In a pneumatic cylinder, this part closes the front of the bore, guides and seals the piston rod, and stops the piston on its way out. Lengths run inward from the face that bears on the retaining ring.

- Housing: 26 mm seat to 0.5, a 20° cone down to 25 mm at 1.9, then the 25 mm bore. The housing's front face lies 3.1 outward.
- Retaining ring: its lugs reach in to 19.6 mm diameter.
- Air enters round the bore between 6.7 and 10.1 and must reach the piston side.
- Piston's rubber bumper, 22 x 14.6 mm, strikes at 11.1 with up to 1.6 kN.
- Rod: 12 mm, in a bush 12 x 14 x 6, with a U-cup seal 12 x 16 x 3.
- O-ring to the bore: 22.5 x 1.5.
- Proof pressure 1.5 MPa; -10 to 60 °C.
- 3,000 a year.

Every surface is round and several must share one axis, so the collar is turned from 6061-T6 and anodised. Pilot, bush bore and seal grooves come from one chucking.

The rim and 20° cone follow the housing with 0.1 mm of play on diameter. Behind the cone the O-ring sits in a 22.7 mm groove, squeezed 23% by the 25 mm bore.

From 6 mm inward the body narrows to a 22.6 mm spigot. That leaves a 1.2 mm ring gap, through which air passes from the inlet to the piston. The spigot's end, inside its chamfers, is flat from 14.6 to 22 mm and so backs the whole bumper.

The bush seat is 6.2 mm deep, so the 6 mm bush lies below the struck face. The rod seal's groove lies outward of it. A 17 mm nose, 2.5 mm long, passes inside the ring's lugs and stays 0.6 mm behind the housing's face.

The model, in FreeCAD:

```python
"""Collar. The face under the retaining ring is z = 0."""

import math
import FreeCAD as App
import Part
from FreeCAD import Vector

BORE = 25
STROKE = 30
BODY_L = 37.5 + STROKE
EDGE = 0.3  # lead-in and edge break
CONE_ANGLE = 20  # ISO 3601-2 lead-in from a cover's seat to the bore
SLIP = 0.1  # play of a cover, pilot or rod end in its seat before coating
SEAT_D = 26  # seats of collar and head cover; wider than gaskets and piston seal, which pass the ring groove untouched
RING_GROOVE_W = 1.3
RING_MARGIN = 1.8
ROD_D = 12
NOSE_D, NOSE_L = 17, 2.5
ROD_CLEAR = 12.6
COLLAR_FLANGE, SPIGOT_D = 6, 22.6  # the spigot backs the whole bumper, and air passes round it
ROD_SEAL_OD = 16
ROD_SEAL_AT, ROD_SEAL_GROOVE = 0.8, 3.2
ROD_BUSH_OD = 14
ROD_BUSH_SEAT = 6.2
COVER_EDGE = 0.15  # nearly square where a cover bears on its ring
COVER_RIM = 0.5  # a cover's length in the seat, ahead of its stop cone
COVER_T = 5
GASKET_AT, GASKET_GROOVE_W, GASKET_GROOVE_D = 2.2, 2, 22.7  # from a cover's outer face
PISTON_L = 7
PILOT_DEPTH = 1.5
HOLDER_L = 6.5
BUMPER_PROUD = 1.6
SEAT_CONE = (SEAT_D - BORE) / 2 / math.tan(math.radians(CONE_ANGLE))  # stops a cover, and leads its gasket and the piston seal in
COVER_SUNK = RING_MARGIN + RING_GROOVE_W  # from an end face to its cover
PISTON_PACK = PISTON_L + HOLDER_L - PILOT_DEPTH + 2 * BUMPER_PROUD
COLLAR_L = BODY_L - STROKE - PISTON_PACK - COVER_T - 2 * COVER_SUNK
UP, DOWN = Vector(0, 0, 1), Vector(0, 0, -1)


def revolved(*points):
    """The solid of a half section, given as (radius, z), round the z axis."""
    outline = [Vector(r, 0, z) for r, z in points]
    face = Part.Face(Part.makePolygon(outline + outline[:1]))
    return face.revolve(Vector(0, 0, 0), UP, 360)


def bored(d, depth, lead, z, into):
    """A flat-bottomed hole, with a lead-in where it starts."""
    start = Vector(0, 0, z)
    hole = Part.makeCylinder(d / 2, depth, start, into)
    return hole.fuse(Part.makeCone(d / 2 + lead, d / 2, lead, start, into))


def ring_groove(root_d, outer_d, at, width):
    """A groove round the z axis."""
    return revolved((root_d / 2, at), (outer_d / 2, at), (outer_d / 2, at + width), (root_d / 2, at + width))


def rim(part, d, z):
    """The round edge of that diameter at that height."""
    return [e for e in part.Edges if isinstance(e.Curve, Part.Circle)
            and abs(2 * e.Curve.Radius - d) < 1e-3 and abs(e.Curve.Center.z - z) < 1e-3]


def cover_disc(length):
    """A cover, its outer face at z = 0: rim in the seat, stop cone, pilot in the bore. Its play leaves the ring room to go in."""
    outer, pilot = (SEAT_D - SLIP) / 2, (BORE - SLIP) / 2
    return revolved((0, 0), (outer - COVER_EDGE, 0), (outer, COVER_EDGE), (outer, COVER_RIM), (pilot, COVER_RIM + SEAT_CONE),
                    (pilot, length - EDGE), (pilot - EDGE, length), (0, length))


nose = Part.makeCylinder(NOSE_D / 2, NOSE_L, Vector(0, 0, 0), DOWN)
spigot = Part.makeCylinder(SPIGOT_D / 2, COLLAR_L)
collar = cover_disc(COLLAR_FLANGE).multiFuse([nose, spigot]).removeSplitter()
collar = collar.makeChamfer(EDGE, rim(collar, NOSE_D, -NOSE_L) + rim(collar, SPIGOT_D, COLLAR_L))
collar = collar.cut(ring_groove(GASKET_GROOVE_D, SEAT_D, GASKET_AT, GASKET_GROOVE_W))
collar = collar.cut(bored(ROD_CLEAR, NOSE_L + COLLAR_L, EDGE, -NOSE_L, UP))
collar = collar.cut(bored(ROD_BUSH_OD, ROD_BUSH_SEAT, EDGE, COLLAR_L, DOWN))
collar = collar.cut(ring_groove(ROD_D, ROD_SEAL_OD, ROD_SEAL_AT, ROD_SEAL_GROOVE))

result = collar.removeSplitter()
Part.show(result)
```
